Where a drone's leg meets its skid, two facing parts clasp both tubes, and this is one of them. Leg and skid cross at right angles. Measured from the skid's axis, the leg, a 25 mm carbon tube, may begin 12.5 mm away; the skid, 20 mm carbon, runs straight through and has 3.2 mm holes drilled across it 19 mm to either side of the leg's axis, square to the plane of the two tubes. Foam sleeves on the skid leave 52 mm between them. A 5 g landing on two legs presses 375 N down each leg. Wet grass, stones and frost to -20 °C are normal, broken ones must be cheap to replace, and 2,400 are needed a year.

With 2,400 a year from one shape, a mould pays, provided the same half serves both sides. It does, because the part is symmetric about the leg's axis. Glass-filled nylon is light and tough and does not corrode against carbon.

Each half has 3 mm walls round the tubes and a 3.6 mm web between them. It is 50 mm long on the skid, inside the 52 mm free, and reaches 42 mm from the skid's axis, which gives the leg 29.5 mm of grip. The leg stands on a step 12.5 mm from the skid's axis, so landings press on solid material and not on a clamp.

The halves stop 0.4 mm short of the middle plane. The 0.8 mm gap lets two M3 screws beside the leg draw them tight. Two more go through the skid's holes and keep it from turning or sliding; their heads sit on small flats. The half-round hollows, slanted ends and 1.5° on the web let the part leave the mould straight.

CAD program (CadQuery, mm):

```python
"""Tee half."""

import cadquery as cq

CLEAR_M3 = 3.2
LEG_D = 25
SKID_D = 20
TEE_L, TEE_H, TEE_WALL, TEE_WEB, TEE_GAP, TEE_STOP = 50, 42, 3, 3.6, 0.4, 12.5
TEE_SCREWS, SKID_BOLTS, SKID_SEAT = [(-19, 31), (19, 31)], [(-19, 0), (19, 0)], (7.4, 12.4)


def tee_cores():
    """The hollows of a tee: the skid along x, the leg along y down to its stop."""
    skid = cq.Workplane("YZ").circle(SKID_D / 2).extrude(TEE_L, both=True)
    leg = (
        cq.Workplane("XY")
        .polyline([(0, 0), (SKID_D / 2 - 1, 0), (SKID_D / 2 - 1, TEE_STOP - 0.2), (LEG_D / 2, TEE_STOP), (LEG_D / 2, 2 * TEE_H), (0, 2 * TEE_H)])
        .close()
        .revolve(360, (0, 0, 0), (0, 1, 0))
    )
    return skid.union(leg)


skid_r, leg_r = SKID_D / 2 + TEE_WALL, LEG_D / 2 + TEE_WALL
skid = (
    cq.Workplane("XY")
    .polyline([(-TEE_L / 2, 0), (TEE_L / 2, 0), (TEE_L / 2 - 0.4, skid_r), (0.4 - TEE_L / 2, skid_r)])
    .close()
    .revolve(360, (0, 0, 0), (1, 0, 0))
)
leg = (
    cq.Workplane("XY")
    .polyline([(0, 0), (skid_r - 1, 0), (leg_r, TEE_STOP - 1), (leg_r, TEE_H - 0.5), (0, TEE_H)])
    .close()
    .revolve(360, (0, 0, 0), (0, 1, 0))
)
web = (
    cq.Workplane("XY", origin=(0, TEE_H / 2, TEE_GAP))
    .placeSketch(cq.Sketch().rect(TEE_L, TEE_H - 1.4).vertices().fillet(4))
    .extrude(TEE_WEB, taper=1.5)
)
upper_half = cq.Workplane("XY", origin=(0, 0, TEE_GAP)).rect(4 * TEE_L, 4 * TEE_H).extrude(TEE_L)
screw_holes = cq.Workplane("XY").pushPoints(TEE_SCREWS + SKID_BOLTS).circle(CLEAR_M3 / 2).extrude(TEE_H)
bolt_seats = (
    cq.Workplane("XY", origin=(0, 0, SKID_SEAT[1]))
    .pushPoints(SKID_BOLTS)
    .circle(SKID_SEAT[0] / 2)
    .extrude(TEE_WALL)
)

result = (
    skid.union(leg)
    .union(web)
    .cut(tee_cores())
    .intersect(upper_half)
    .cut(screw_holes)
    .cut(bolt_seats)
)
```
